Please design the 431 mm long body of a small linear axis; 3,000 a year. Measure y from the screw's axis and z from the base; the screw lies at z 22.5.

A 29.6 mm sleeve travels along the screw. Its 6 mm fin rises at y -0.5 and leaves through the top. A 12.7 x 1 polyurethane strip closes that opening, its underside at z 41.5, and must stay in overhead. A steel rail, 17.5 wide, has its foot at y 21.7, z 40. It has no bolt holes, only a notch 2 high and 0.7 deep in each flank at z 42.3.

End caps bring M4 screws, 10.8 mm into you, at (33.3, 31), (33.3, 6), (-24.3, 6) and (-17.8, 30.5), and 3 mm dowels, 4 mm in, at (33, 37.5) and (-19.6, 3.4). Users need M5 slot nuts and 8 mm T-slot switches. Stay below z 44.4, where the slide's covers run. The rail may pull up on one flank with 2.3 kN. Keep it light.

The shape is the same over its whole length, so it is extruded in 6063-T6, with chambers to save mass and a 2 mm wall round the bore. The bore is 31 mm, 0.7 mm clear of the sleeve.

The die leaves the bore closed. The 7.5 mm slot and the grooves for strip and rail are milled afterwards in one set-up, so that they run parallel. The strip's groove is a dovetail, about 12 mm at its narrowest; its flanks hold the strip's edges by about 0.3 mm a side. Both flanks of the rail's groove are rolled into the notches, which holds the rail without a single screw.

The cap screws go into extruded channels of M4 core size. Each opens through a slit, so the die needs no slender separate core. They are tapped 13 mm deep. Dowel holes are reamed from the rail's groove, which puts both screw bearings in line with the rail.

T-slots lie in the base and both sides, and two switch slots in one sloping side. The far end is flared where strip and fin enter. The whole is anodised.

The part in build123d (millimetres):

```python
"""Profile. Rolled: with both flanks of the rail's groove rolled into the rail's foot."""

import math
from build123d import *

STROKE = 300  # working stroke; the slide can overrun it by 13.7 at each end, up to the buffers
LENGTH = STROKE + 168
AXIS_Z = 22.5  # the screw above the base
BREAK = 0.3  # chamfer on edges and at the mouths of holes
JIG_POINT = 118
DRIVE_CAP_T, FAR_CAP_T = 21, 16
CAP_SCREWS = [(33.3, 31), (33.3, 6), (-24.3, 6), (-17.8, 30.5)]  # y, z
CAP_M = 4
CAP_DOWELS = [(33, 37.5), (-19.6, 3.4)]
CAP_DOWEL_D = 3
PROFILE_X0, PROFILE_X1 = DRIVE_CAP_T, LENGTH - FAR_CAP_T
PROFILE_L = PROFILE_X1 - PROFILE_X0
PROFILE_Y0, PROFILE_Y1, PROFILE_H = -29.4, 38.4, 44
SLOPE, SLOPE_Z, BACK_SLOPE_Z = 25, 25, 36  # both upper sides lean in; where they begin
PROFILE_R = 0.5
BORE_D, WALL = 31, 2
PORT_D, PORT_SLIT, PORT_THREAD = 3.3, 1.9, 13  # screw channels at the core size of M4
PORT_OPENS = [180, 140, 42, -24]  # the way each channel's slit points
DOWEL_HOLE_D, DOWEL_HOLE_DEEP = CAP_DOWEL_D + 0.02, 6  # reamed in a jig that registers on the rail's groove
T_MOUTH, T_LIP, T_WIDE, T_SIDE, T_DEEP = 5.3, 1.8, 12, 4.3, 6.35
SIDE_SLOT_Z = 20
BASE_SLOTS_Y = (-10.5, 19.5)
SENSOR_SLOTS, SENSOR_MOUTH, SENSOR_LIP, SENSOR_WIDE, SENSOR_DEEP = (4.2, 12.6), 5.4, 1.1, 6.5, 4.5
CHAMBER_R = 1.2
CHAMBERS = [  # y, z; the wall round the bore is left standing in them
    [(3, 2.2), (11.4, 2.2), (11.4, 5), (14.8, 8.4), (30, 8.4), (30, 36), (3, 36)],
    [(-21.1, 8.4), (-6, 8.4), (-6, 27), (-21.1, 27)],
    [(-17.8, 34.3), (-9.3, 34.3), (-9.3, 41.7), (-14.4, 41.7)],
]
BAND_Y, SLOT_W = -0.5, 7.5  # the slot under the band
GROOVE_W, GROOVE_DEEP = 12, 2.5  # the band lies sunk in a groove
DOVETAIL = 76  # the groove's flanks, with their edges broken, overhang the band by 0.29 a side, and keep it in whichever way the axis is mounted
GROOVE_FLOOR_W = GROOVE_W + 2 * GROOVE_DEEP / math.tan(math.radians(DOVETAIL))
FLARE_ANGLE, GROOVE_FLARE, SLOT_FLARE = 30, 1.4, 0.8  # at the far end, where band and driver enter
RAIL_Y = 21.7
RAIL_W = 17.5
RAIL_Z0 = 40
NOTCH_Z, NOTCH_H, NOTCH_DEEP = 42.3, 2, 0.7  # on both sides of the rail's foot; both flanks of the groove are rolled into them
ROLL_DEEP = 0.5  # the rollers' tracks along the rail
ROLL_W = NOTCH_H * NOTCH_DEEP / ROLL_DEEP


def lean(height):
    """How far a sloping side comes in over that height."""
    return height * math.tan(math.radians(SLOPE))


def face_at(point, normal):
    """A place on a face, with z pointing out of the metal."""
    return Plane(point, z_dir=normal).location


def bore(d, depth, mouth=0.0, point=0):
    """The room of a hole that goes down from z = 0, with a chamfer at its mouth and a drill's point of that angle."""
    tip = d / 2 / math.tan(math.radians(point / 2)) if point else 0
    rim = [(d / 2 + mouth, 0), (d / 2, -mouth)] if mouth else [(d / 2, 0)]
    with BuildPart(mode=Mode.PRIVATE) as room:
        with BuildSketch(Plane.XZ):
            Polygon((0, 0), *rim, (d / 2, -depth), (0, -depth - tip), align=None)
        revolve(axis=Axis.Z)
    return room.part


def cut_holes(places, *rooms):
    """Takes these rooms out of the part that is being built, at each place."""
    for room in rooms:
        add([place * room for place in places], mode=Mode.SUBTRACT)


def profile_section():
    """The extruded section, with the bore closed: the slot and the grooves for band and rail are cut afterwards."""
    top_y = PROFILE_Y0 + lean(PROFILE_H - SLOPE_Z)
    down = Vector(-math.sin(math.radians(SLOPE)), -math.cos(math.radians(SLOPE)))
    bevel = T_DEEP - T_SIDE
    t_slot = [(T_MOUTH / 2, -1), (T_MOUTH / 2, T_LIP), (T_WIDE / 2, T_LIP), (T_WIDE / 2, T_SIDE), (T_WIDE / 2 - bevel, T_DEEP)]
    sensor = [(SENSOR_MOUTH / 2, -1), (SENSOR_MOUTH / 2, SENSOR_LIP), (SENSOR_WIDE / 2, SENSOR_LIP + 0.55), (SENSOR_WIDE / 2, SENSOR_DEEP)]
    with BuildSketch() as chambers:
        for corners in CHAMBERS:
            Polygon(*corners, align=None)
        with Locations(Location((0, AXIS_Z), 90)):
            Circle(BORE_D / 2 + WALL, mode=Mode.SUBTRACT)
        fillet(chambers.vertices(), CHAMBER_R)
    with BuildSketch() as section:
        Polygon((PROFILE_Y0, 0), (PROFILE_Y1, 0), (PROFILE_Y1, BACK_SLOPE_Z), (PROFILE_Y1 - lean(PROFILE_H - BACK_SLOPE_Z), PROFILE_H),
                (top_y, PROFILE_H), (PROFILE_Y0, SLOPE_Z), align=None)
        with Locations(*[(y, 0) for y in BASE_SLOTS_Y], Location((PROFILE_Y0, SIDE_SLOT_Z), -90), Location((PROFILE_Y1, SIDE_SLOT_Z), 90)):
            Polygon(*t_slot, *[(-u, v) for u, v in reversed(t_slot)], align=None, mode=Mode.SUBTRACT)
        with Locations(*[Location(Vector(top_y, PROFILE_H) + down * s, -90 - SLOPE) for s in SENSOR_SLOTS]):
            Polygon(*sensor, *[(-u, v) for u, v in reversed(sensor)], align=None, mode=Mode.SUBTRACT)
        fillet(section.vertices(), PROFILE_R)
        with Locations((0, AXIS_Z)):
            Circle(BORE_D / 2, mode=Mode.SUBTRACT)
        add(chambers.sketch, mode=Mode.SUBTRACT)
        with Locations(*[Location(at, way) for at, way in zip(CAP_SCREWS, PORT_OPENS)]):
            Circle(PORT_D / 2, mode=Mode.SUBTRACT)
            Rectangle(7, PORT_SLIT, align=(Align.MIN, Align.CENTER), mode=Mode.SUBTRACT)
    return section.sketch


def flare(wide, more):
    """The corners of a lead-in that opens a slot of that width by more on each side, at the profile's far end."""
    start = PROFILE_L - more / math.tan(math.radians(FLARE_ANGLE))
    return [(start, BAND_Y - wide / 2), (PROFILE_L, BAND_Y - wide / 2 - more), (PROFILE_L, BAND_Y + wide / 2 + more), (start, BAND_Y + wide / 2)]


rolled = True

section, mouth = profile_section(), GROOVE_W / 2 + BREAK
with BuildPart() as profile:
    with BuildSketch(Plane.YZ):
        add(section)
        with Locations((BAND_Y, PROFILE_H)):  # the band's groove with its broken edges, and the driver's slot
            Trapezoid(GROOVE_FLOOR_W, GROOVE_DEEP, DOVETAIL, align=(Align.CENTER, Align.MAX), mode=Mode.SUBTRACT)
            Polygon((mouth, 0), (-mouth, 0), (1 - mouth, -1), (mouth - 1, -1), align=None, mode=Mode.SUBTRACT)
            Rectangle(SLOT_W, PROFILE_H - AXIS_Z, align=(Align.CENTER, Align.MAX), mode=Mode.SUBTRACT)
        with Locations((RAIL_Y, PROFILE_H)):
            Rectangle(RAIL_W, 2 * (PROFILE_H - RAIL_Z0), mode=Mode.SUBTRACT)
        for s in (-1, 1) if rolled else ():
            flank = RAIL_Y + s * RAIL_W / 2
            Polygon(*[(flank, NOTCH_Z + NOTCH_H / 2), (flank - s * NOTCH_DEEP, NOTCH_Z), (flank, NOTCH_Z - NOTCH_H / 2)][::s], align=None)
            Polygon(*[(flank, PROFILE_H), (flank, PROFILE_H - ROLL_DEEP), (flank + s * ROLL_W, PROFILE_H)][::s], align=None, mode=Mode.SUBTRACT)
    extrude(amount=PROFILE_L)
    for wide, more, deep in ((GROOVE_W, GROOVE_FLARE, GROOVE_DEEP), (SLOT_W, SLOT_FLARE, PROFILE_H - AXIS_Z)):
        with BuildSketch(Plane.XY.offset(PROFILE_H - deep)):
            Polygon(*flare(wide, more), align=None)
        extrude(amount=deep, mode=Mode.SUBTRACT)
    for x, out in ((0, -1), (PROFILE_L, 1)):
        cut_holes([face_at((x, *at), (out, 0, 0)) for at in CAP_SCREWS], bore(CAP_M, PORT_THREAD, BREAK))
        cut_holes([face_at((x, *at), (out, 0, 0)) for at in CAP_DOWELS], bore(DOWEL_HOLE_D, DOWEL_HOLE_DEEP, BREAK, JIG_POINT))

result = profile.part
```
